The foot of a slewing crane column, bolted to a bought slewing ring. 20 a year.

Datum: the ring's axis and its top face; "back" is away from the boom.
- Ring: twelve M16 threads on a 320 circle, the first 15° from the crosswise line; bore 284 for centring.
- Column walls: two 12 mm plates with inner faces 166 apart, from 145 in front to 132 behind, and two 8 mm plates across between them, from 12 to 20 in front of the axis and from 112 to 120 behind. All are welded on.
- Hoses and cables rise through the middle, from 22 to 71 behind the axis and at most 35 to each side.
- Tilting moment 38 kN m in any direction: 24 from 510 kg at 4.7 m, and about 14 from the boom and head.
- A proximity switch, 204 behind the axis, must see when the boom points ahead.
- On assembly the part is lowered through a 380 bore. This has one round notch, 44 across, centred 185 from the axis and 20° off straight back, so the column goes in turned by as much.

The bore caps the disc, and the bolt circle sets its least size: 370 mm passes with 5 mm all round and leaves 16 mm outside the bolt holes. I laser it from S355 plate and face the underside after welding, because the ring wants a flat seat.

That cut also leaves a spigot, 283.8 across and 2 high, which centres the column in the ring. The disc keeps 23 mm. At 38 kN m the hardest-pulled bolt takes 4 × 38e6 / (12 × 320) = 40 kN, at the sides about 60 mm from the nearest wall. Over one bolt pitch of 84 mm that bends the plate to some 320 MPa. S355 this thick yields at 345 MPa, so the sides hold with little in hand. The column turns with the boom, though, and the boom's load pulls at the back: there the bolts lie 35 mm from the wall across, and the plate sees some 190 MPa.

For the switch, a lobe 30 wide reaches 200 behind the axis, 4 mm short of it. The lobe goes down through the notch. The hose window is 110 x 80 with 30 mm corners. Four 10 mm holes clamp the part for machining.

The model, in CadQuery:

```python
"""Column flange."""

import cadquery as cq

CLEARANCE = {4: 4.5, 5: 5.5, 6: 6.6, 8: 9, 10: 11, 12: 13.5, 16: 17.5, 20: 22}  # holes for screws, ISO 273 medium
PILOT_PLAY, PILOT_CHAMFER, CLAMP_HOLE = 0.2, 0.5, 10  # the spigot's play in the ring's bore, its chamfer, and the holes that clamp the part for machining
FLANGE_D, FLANGE_T, FLANGE_PILOT, FLANGE_LOBE = 370, 23, 2, (15, 200)  # the lobe tells a switch that the boom points ahead
SLEW_RACE = 142

lobe = (
    cq.Workplane("XY")
    .center(0, FLANGE_LOBE[1] / 2)
    .rect(2 * FLANGE_LOBE[0], FLANGE_LOBE[1])
    .extrude(FLANGE_T)
    .edges("|Z")
    .fillet(6)
)

pilot = (
    cq.Workplane("XY")
    .circle((2 * SLEW_RACE - PILOT_PLAY) / 2)
    .extrude(-FLANGE_PILOT)
    .faces("<Z")
    .edges()
    .chamfer(PILOT_CHAMFER)
)

hose_way = (
    cq.Workplane("XY", origin=(0, 45, -FLANGE_PILOT))
    .rect(110, 80)
    .extrude(FLANGE_T + FLANGE_PILOT)
    .edges("|Z")
    .fillet(30)
)

flange = (
    cq.Workplane("XY")
    .circle(FLANGE_D / 2)
    .extrude(FLANGE_T)
    .union(lobe)
    .union(pilot)
    .cut(hose_way)
    .faces(">Z")
    .workplane(origin=(0, 0, FLANGE_T))
    .polarArray(320 / 2, 15, 360, 12)
    .hole(CLEARANCE[16])
    .faces(">Z")
    .workplane(origin=(0, 0, FLANGE_T))
    .rarray(2 * 60, 2 * 90, 2, 2)
    .hole(CLAMP_HOLE)
)

result = flange
```
